A motor shaft may run slightly off the centre of the gear it drives. This part joins the hub on that shaft to the gear's cam, passing the turn but not the offset. Its face toward the cam is zero.
- Cam: face at -0.05 mm, with two opposite slots 4.5 mm wide and 2 mm deep, open from 8.3 to 13 mm radius.
- Hub: face at 2.45 mm, with two slots 4.5 mm wide at right angles to the cam's. Their walls are straight from 9.8 to 12.5 mm radius, and they go 2.4 mm deep.
- A 15.84 mm journal passes through the middle. The offset is up to 0.08 mm each way.
- Room around it: 33 mm across.
- Torque: about 1 N m at peak, at 2,000 rpm, in grease.
- Total play between hub and cam: 15 arcmin at most, for 10,000 hours.
- Wanted: 3,000 a year.

An Oldham disc fits: two lugs on one face and two on the other, at right angles, so that each pair slides along its own slots. The play limit sets the lug width. At 4.48 mm each lug has 0.02 mm in its slot. Its flat side ends 12 mm from the centre, so both pairs together give 2 × 0.02/12 rad, or 11.5 arcmin.

Wear would eat up the rest, so the disc is 42CrMo4, hardened, with the lug flanks ground. It starts as a turned ring, and the lugs are milled from both sides.

They stand between 9.8 and 12.8 mm radius, as far out as the slots serve, because play counts for less there. They are 1.8 mm high, which keeps them off the cam slots' floor by 0.2 mm or more. The ring is 30 mm outside and 2.4 mm thick. Its 17 mm bore clears the journal by 0.58 mm, well over the offset.

The model, in build123d:

```python
"""Slider. The Oldham disc: lugs along x for the cam, along y for the hub. Origin: its face on the cam."""

from build123d import *

SLOT_W, LUG_PLAY = 4.5, 0.02  # slots and lugs are ground; their play lets the hub turn by 11.5 arcmin against the cam
SLIDER_D, SLIDER_BORE, SLIDER_T = 30, 17, 2.4
HUB_SLOT_FROM, HUB_SLOT_R = 8.2, 1.6
LUG_FROM, LUG_TO = HUB_SLOT_FROM + HUB_SLOT_R, 12.8  # radii between which a lug stands: it begins where the hub's ground walls do
LUG_H, LUG_R = 1.8, 0.8


def corner(d, z, c=0, r=0):
    """A corner of a turned outline, at diameter d and height z, with a chamfer c or a radius r."""
    return d, z, c, r


def half_section(*corners):
    """The sketch that a turned piece is revolved from."""
    with BuildSketch(Plane.XZ) as section:
        with BuildLine():
            Polyline(*[(d / 2, z) for d, z, _, _ in corners], close=True)
        make_face()
        for d, z, c, r in corners:
            vertex = section.vertices().sort_by_distance((d / 2, z, 0))[0]
            if c:
                chamfer(vertex, c)
            if r:
                fillet(vertex, r)
    return section.sketch


with BuildPart() as slider:
    revolve(half_section(
        corner(SLIDER_BORE, 0),
        corner(SLIDER_D, 0),
        corner(SLIDER_D, SLIDER_T),
        corner(SLIDER_BORE, SLIDER_T),
    ), Axis.Z)
    for height, angle, way in ((0, 0, -1), (SLIDER_T, 90, 1)):
        with BuildSketch(Plane.XY.offset(height)):
            with PolarLocations((LUG_FROM + LUG_TO) / 2, 2, start_angle=angle):
                RectangleRounded(LUG_TO - LUG_FROM, SLOT_W - LUG_PLAY, LUG_R)
        extrude(amount=way * LUG_H)

result = slider.part
```
